To thread film into a sachet machine, the operator turns a lever half a turn, and a cam on its spindle lifts a steel rod that parts two wheels. Please design that cam.

The spindle's axis is the datum. The spindle is 7.96 mm in diameter and ends 31 mm behind the panel's face. It has a flat 0.5 mm deep and 8 mm long, centred 25 mm behind that face and pointing down while the wheels are closed. A bush for the spindle ends at 18.8 mm.

The rod is 10 mm thick, of bright stainless steel, and crosses above the spindle at a right angle, also 25 mm behind the panel. With the wheels closed its underside is 20 mm above the datum, and the cam must leave it free. Half a turn must raise it by about 10 mm. It then presses down with 17 N, and has to stay up with the lever let go. No grease, because film runs nearby. Quantity: 300 a year.

The steel rod slides on this cam dry, so I chose acetal, milled from plate to 12 mm thick. At 17 N it is lightly loaded.

It is a 48 mm disc with its 8 mm bore 7 mm off centre. Closed, the rim is 17 mm above the spindle's axis, 3 mm short of the rod. Turned over, a full round would reach 31 mm, but the rod would balance on its highest point and could roll off. I cut a flat there at 30.2 mm, about 12 mm long. The rod is raised by 10.2 mm and rests on it. To leave the flat, the lever must first lift the rod another 0.6 mm against its spring, so the wheels stay open by themselves.

The set screw sits on the thick side, over the spindle's flat. Threads in plastic need length, so the M5 thread runs for 12 mm from the bore. A 5.5 mm hole from the resting flat lets the key in.

The part in OpenSCAD (millimetres):

```openscad
// Eccentric.

$fn = 96;

CLEAR_5 = 5.5;
HANDLE_BORE = 8;
ECCENTRIC_D = 48;
ECCENTRIC_T = 12;
THROW = 7;
ECCENTRIC_TAP = 16;
eps = 0.01;

// A hole that starts at y and runs along -y.
module drill(d, depth, y = 0) {
    translate([0, y, 0])
        rotate([90, 0, 0])
            cylinder(d = d, h = depth);
}

module eccentric() {
    flat_y = 0.8 - THROW - ECCENTRIC_D / 2;

    difference() {
        translate([0, -THROW, 0])
            cylinder(d = ECCENTRIC_D, h = ECCENTRIC_T, center = true);

        translate([-15, -40, -ECCENTRIC_T / 2 - eps])
            cube([30, flat_y + 40, ECCENTRIC_T + 2 * eps]);

        cylinder(d = HANDLE_BORE, h = ECCENTRIC_T + 2 * eps, center = true);

        drill(5, ECCENTRIC_TAP + eps);
        drill(CLEAR_5, 20, -ECCENTRIC_TAP);
    }
}

eccentric();
```
